- Closes off the view into a robot through its lidar slot, and aims two stair sensors. Datum: robot's centre at floor level, front is -y.
- Slot: z 85 to 110, round the front back to y=-158. Skin 3 thick; outside 380 wide at y=0, sides bowed R1800, front at y=-238 bowed R900, corners R88.
- A lip behind the slot's lower edge fills z 78 to 85, to 8 mm inside the skin's face.
- Lidar at (0,-185): base 56 square up to z 92, turning head 50 across up to z 113.
- Base plate's top at z 73, with 3.5 mm tapping screws from below at (±55,-190).
- Sensors: nose 20 × 14 × 9, two 2.9 mm screws 28 apart. Beams cross the skin at (±142.5,-218.9), z 89, heading 32° outward and 35° down.
- Sonars reach 16 mm behind the skin's face above z 130.
- No stray reflections. 40 a year.

Two compound angles, a bowed outline and a box in one piece would need several folded brackets. Sintered in black PA12 it needs no tool, and both beam angles come straight from the part.

It is a flat hood: floor and roof 2 mm, rear wall 2.5 mm, open to the front and sides. Its edge keeps 2 mm inside the skin, and the floor is cut back 9 mm from the skin's face to clear the lip. A 57 mm square hole lets the lidar's base through. A 54 mm hole in the roof gives the turning head 2 mm all round.

Two 10 mm posts stand on the base plate, with 2.7 mm pilot holes for the screws.

The sensors sit on solid wedges on the roof, 54 mm behind the skin. Each has a pocket with 0.3 mm of play round the nose and a 17 × 10 channel for the beam, which passes down through the roof and out of the slot.

The model, in CadQuery:

```python
"""Slot liner. A black hood round the lidar, which closes the slot above, below and behind. The front cliff sensors sit on its roof and look out over the lip."""

import math
import cadquery as cq

WALL = 3
PLAN = (190, -238, 88)  # half width, front, front corner radius
BOWS = (900, 1800)  # radii of the front and the sides
HALF, FRONT, CORNER_R = PLAN
LOW_SEAM = 110
SLOT_Z, SLOT_END, SLOT_LIP = 85, -158, 7
PAN_TOP = 73
CLIFF_SPLAY = 32
CLIFF_DIP = 35
CLIFF_Z = 89
CLIFF_INSET = 54
CLIFF_NOSE = (20, 14, 9)
CLIFF_SCREWS = [(-14, 0), (14, 0)]
CLIFF_SEAT = (40, 20, 12)
CLIFF_BEAM = (17, 10)
LIDAR_Y = -185
LINER_SCREWS = [(-55, -190), (55, -190)]


def rod(d, a, b, points):
    return cq.Workplane("XY", origin=(0, 0, a)).pushPoints(points).circle(d / 2).extrude(b - a)


def slab(w, h, r, a, b):
    return cq.Workplane("XY", origin=(0, 0, a)).rect(w, h).extrude(b - a).edges("|Z").fillet(r)


def block(x0, x1, y0, y1, z0, z1):
    return cq.Workplane("XY").box(x1 - x0, y1 - y0, z1 - z0, centered=False).translate((x0, y0, z0))


def corner():
    """For the front corner on +x of the bowed outline: centre, and the normals where it meets the front and the side."""
    front, side = cq.Vector(0, FRONT + BOWS[0]), cq.Vector(HALF - BOWS[1], 0)
    span, u = (front - side).Length, (front - side).normalized()
    run = ((BOWS[1] - CORNER_R) ** 2 - (BOWS[0] - CORNER_R) ** 2 + span**2) / (2 * span)
    centre = side + u * run + cq.Vector(u.y, -u.x) * math.sqrt((BOWS[1] - CORNER_R) ** 2 - run**2)
    return centre, (centre - front).normalized(), (centre - side).normalized()


def column(z0, z1, inset=0):
    """The front half of the upright part of the body, inset under the skin."""
    centre, end, side = corner()
    a, b, c = (centre + n * (CORNER_R - inset) for n in (end, (end + side).normalized(), side))
    widest = cq.Vector(HALF - inset, 0)
    bow_centre = cq.Vector(HALF - BOWS[1], 0)
    bow_middle = bow_centre + ((c + widest) * 0.5 - bow_centre).normalized() * (BOWS[1] - inset)
    right = [a, b, c, bow_middle, widest]
    left = [cq.Vector(-p.x, p.y) for p in reversed(right)]
    return (
        cq.Workplane("XY", origin=(0, 0, z0))
        .moveTo(left[0].x, left[0].y)
        .threePointArc(left[1], left[2])
        .threePointArc(left[3], left[4])
        .threePointArc((0, FRONT + inset), right[0])
        .threePointArc(right[1], right[2])
        .threePointArc(right[3], right[4])
        .close()
        .extrude(z1 - z0)
    )


def under_cliff(side):
    """The place on the floor under a cliff sensor's seat; y points out along its beam."""
    centre = corner()[0]
    turn = cq.Location((side * centre.x, centre.y, 0), (0, 0, 1), 180 + side * CLIFF_SPLAY)
    return turn * cq.Location((0, CORNER_R - CLIFF_INSET, 0))


def cliff_aim():
    """From there to the seat itself; the sensor looks along -z."""
    beam_height = CLIFF_Z + CLIFF_INSET * math.tan(math.radians(CLIFF_DIP))
    return cq.Location((0, 0, beam_height), (1, 0, 0), 90 - CLIFF_DIP)


def cliff_seat(body, floor, places):
    """A wedge that stands on the floor given and aims a cliff sensor, with the pocket for its nose and the way for its beam."""
    (w, h, depth), aim = CLIFF_SEAT, cliff_aim()
    low, high, nose = (
        (aim * cq.Location((0, y, z))).toTuple()[0][1:]
        for y, z in ((-h / 2, 0), (h / 2, 0), (h / 2, -depth))
    )
    wedge = (
        cq.Workplane("YZ")
        .polyline([nose, high, low, (low[0], floor), (nose[0], floor)])
        .close()
        .extrude(w / 2, both=True)
    )
    ways = (
        slab(CLIFF_NOSE[0] + 0.6, CLIFF_NOSE[1] + 0.6, 3, -CLIFF_NOSE[2] - 0.5, 1)
        .union(slab(*CLIFF_BEAM, 3, -3 * depth, 0))
        .union(rod(2.3, -8, 1, CLIFF_SCREWS))
    )
    for at in places:
        body = body.union(cq.Workplane(obj=wedge.val().moved(at)))
        body = body.cut(cq.Workplane(obj=ways.val().moved(at * aim)))
    return body


# room for the lip
lip = block(-HALF, HALF, FRONT, SLOT_END + 1, PAN_TOP, SLOT_Z + 1).cut(
    column(PAN_TOP - 1, SLOT_Z + 2, SLOT_LIP + 2)
)

liner = (
    block(-HALF, HALF, FRONT, SLOT_END + 5, SLOT_Z - 2, LOW_SEAM + 5)
    .intersect(column(PAN_TOP, LOW_SEAM + 6, WALL + 2))
    .cut(block(-HALF, HALF, FRONT, SLOT_END + 2.5, SLOT_Z, LOW_SEAM + 3))
    .cut(lip)
    .cut(slab(57, 57, 3, PAN_TOP, SLOT_Z + 1).translate((0, LIDAR_Y, 0)))
    .cut(rod(54, LOW_SEAM, LOW_SEAM + 6, [(0, LIDAR_Y)]))
    .union(rod(10, PAN_TOP, SLOT_Z, LINER_SCREWS))
    .cut(rod(2.7, PAN_TOP, SLOT_Z, LINER_SCREWS))
)

result = cliff_seat(liner, LOW_SEAM + 4, [under_cliff(s) for s in (1, -1)])
```
